A clockwork toy's governor train needs a wheel that speeds up the motion fivefold between two small brass pinions.

- It sits on the first pinion's round boss, 3.6 mm across and about 1.5 mm tall, against the ends of that pinion's teeth. It must never slip on it.
- It drives a pinion of 10 teeth, module 0.5, 20° pressure angle, whose profile is shifted outward by 0.4 module. Centre distance: 15 mm.
- Torque: up to 29 N·mm when the train is blocked; about 85 rpm in running.
- From the seat to the motor's plate there is 1.6 mm, which must also hold whatever secures the wheel.
- One drop of oil for life.

Need: 20,000 a year.

A ratio of five to a 10-tooth pinion means 50 teeth. The pinion's profile is shifted out by 0.4 module, so the wheel's is shifted in by the same amount, and the centres stay at 15 mm. The teeth are thinned by 0.08 mm for backlash.

At 29 N·mm the tooth force is 29 / 12.5 = 2.3 N, so 0.8 mm of mild steel is ample. A flat wheel that thin is blanked and pierced in one stroke of a compound die, which keeps bore and teeth concentric. It also leaves 0.8 mm before the plate for the boss to be staked over.

A round hole could slip. The bore is therefore 3.64 mm with two notches, 4.4 mm across. Staking swells the brass boss into them, and each then carries about 7 N.

CAD program (build123d, mm):

```python
"""Second wheel."""

import math
from functools import cache
from build123d import *

def sin(angle):
    return math.sin(math.radians(angle))


def cos(angle):
    return math.cos(math.radians(angle))


def tan(angle):
    return math.tan(math.radians(angle))


def polar(radius, angle, centre=(0, 0)):
    return centre[0] + radius * cos(angle), centre[1] + radius * sin(angle)


SIDES = (-1, 1)  # right, left
SNUG = 0.02  # between the pinion's boss and the bore, on each side
MODULE, PRESSURE_ANGLE, SHIFT = 0.5, 20, 0.4
SECOND_TEETH = 50
WHEEL_BACKLASH = 0.08
WHEEL_T = 0.8
BOSS_D = 3.6
BOSS_KEY = 0.8


def gear_outline(teeth, shift, backlash):
    """Involute teeth, the first on +x."""
    pitch = MODULE * teeth / 2
    base, tip, root = pitch * cos(PRESSURE_ANGLE), pitch + MODULE * (1 + shift), pitch - MODULE * (1.25 - shift)
    unwound = lambda r: math.degrees(math.tan(a := math.acos(min(base / r, 1))) - a)
    thick = MODULE * (math.pi / 2 + 2 * shift * tan(PRESSURE_ANGLE)) - backlash
    half = lambda r: math.degrees(thick / 2 / pitch) + unwound(pitch) - unwound(r)
    low = max(base, root)
    lines = []
    for middle in (360 * k / teeth for k in range(teeth)):
        for side in SIDES:
            lines.append(Edge.make_three_point_arc(*(polar(r, middle + side * half(r)) for r in (low, (low + tip) / 2, tip))))
            if root < low:
                lines.append(Edge.make_line(*(polar(r, middle + side * half(r)) for r in (root, low))))
        lines.append(Edge.make_circle(tip, Plane.XY, middle - half(tip), middle + half(tip)))
        lines.append(Edge.make_circle(root, Plane.XY, middle + half(root), middle + 360 / teeth - half(root)))
    face = Face(Wire(lines))
    return face if face.normal_at().Z > 0 else -face


def keyed_seat(play=0):
    """A pinion's boss with the keys that staking swells into its wheel."""
    with BuildSketch(mode=Mode.PRIVATE) as seat:
        Circle(BOSS_D / 2 + play)
        Rectangle(BOSS_D + BOSS_KEY, BOSS_KEY + 2 * play)
    return seat.sketch


@cache
def make_second_wheel():
    with BuildPart() as part:
        with BuildSketch():
            add(gear_outline(SECOND_TEETH, -SHIFT, WHEEL_BACKLASH))
            add(keyed_seat(SNUG), mode=Mode.SUBTRACT)
        extrude(amount=WHEEL_T)
    return part.part


result = make_second_wheel()
```
